The steel latch handle of a fireplace door gets too hot to hold, perhaps 170 C. Give it a grip, 1,000 a year.

The grip goes under the handle's arm, which is 8 mm thick. Two M4 threads run through the arm, 13 mm apart along it. From the line through them, the steel reaches 5.5 mm to the rear and 9.5 mm to the front. Fingertips hook behind the grip and pull forward with up to 60 N, so there they should meet the grip and not the arm.

The frame's lower edge stands 14.5 mm behind that line and 20 mm below the arm. Fingers have to pass between it and the grip, so keep the grip small. Screw heads must stay out of reach.

Heat and touch both point to bakelite, pressed in a mould. The grip is a slot shape, 30 x 17 mm and 12 mm high. It reaches 8.5 mm behind the screw line, 3 mm past the steel, so a pulling fingertip meets bakelite.

Two M4 x 12 cap screws go up through 5 mm webs and 7 mm into the arm's threads, as threads in bakelite would strip. Their heads are 4 mm high and sit in 7 mm deep pockets, 3 mm out of reach. The pockets are 7.4 mm wide at the web, which leaves walls of about 4.5 mm all round.

The outside narrows downwards by 1 degree and the pockets widen, so everything leaves the mould in one direction. The lower edge is rounded to 3 mm. That leaves about 11 mm to the frame's edge, enough for a fingertip but tight in a glove.

The grip is still too hot for bare fingers when the arm is at 170 C. Bakelite conducts about 0.35 W/mK and loses some 10 W/m2K to air at 30 C, so the grip settles at about 110 C at its lower end and hotter near the arm. Plastic burns skin within a second from roughly 85 C. So the fireplace's designer is asked to supply a hook with every stove, of 6 mm steel rod, 300 mm long and with a wooden handle. Only 6 mm lies straight behind the grip, too little for the hook to come up from below. Its end therefore turns up to just 16 mm over all, and goes in beside the grip through the 20 mm under the arm. It then slides behind the grip, with its rod in the 8 mm that the grip leaves above the frame's edge, and pulls. Set in front of the grip, the same end pushes it shut. Bare fingers are for a cool stove only, and the manual must say so.

The model, in CadQuery:

```python
"""Handle grip."""

import cadquery as cq


GRIP_W = 30
GRIP_H = 12  # leaves 8 mm above the frame's edge for the hook's 6 mm rod
GRIP_D = 17
GRIP_R = 3
GRIP_WEB = 5
KNOB_L = 24
MOULD_DRAFT = 1
HANDS = (1, -1)
GRIP_HOLES = [(h * (GRIP_W - GRIP_D) / 2, 0) for h in HANDS]


def screw_seat(body, places, d, head_d):
    """A moulded hole and the pocket for a screw's head."""
    seat = cq.Workplane("XY", origin=(0, 0, -GRIP_WEB))
    return (
        body.copyWorkplane(seat)
        .pushPoints(places)
        .circle(d / 2)
        .cutBlind(KNOB_L, taper=MOULD_DRAFT)
        .copyWorkplane(seat)
        .pushPoints(places)
        .circle(head_d / 2)
        .cutBlind(-KNOB_L, taper=-MOULD_DRAFT)
    )


grip = (
    cq.Workplane("XY")
    .slot2D(GRIP_W, GRIP_D)
    .extrude(-GRIP_H, taper=MOULD_DRAFT)
    .faces("<Z")
    .edges()
    .fillet(GRIP_R)
)
grip = screw_seat(grip, GRIP_HOLES, 4.7, 7.4)

result = grip
```
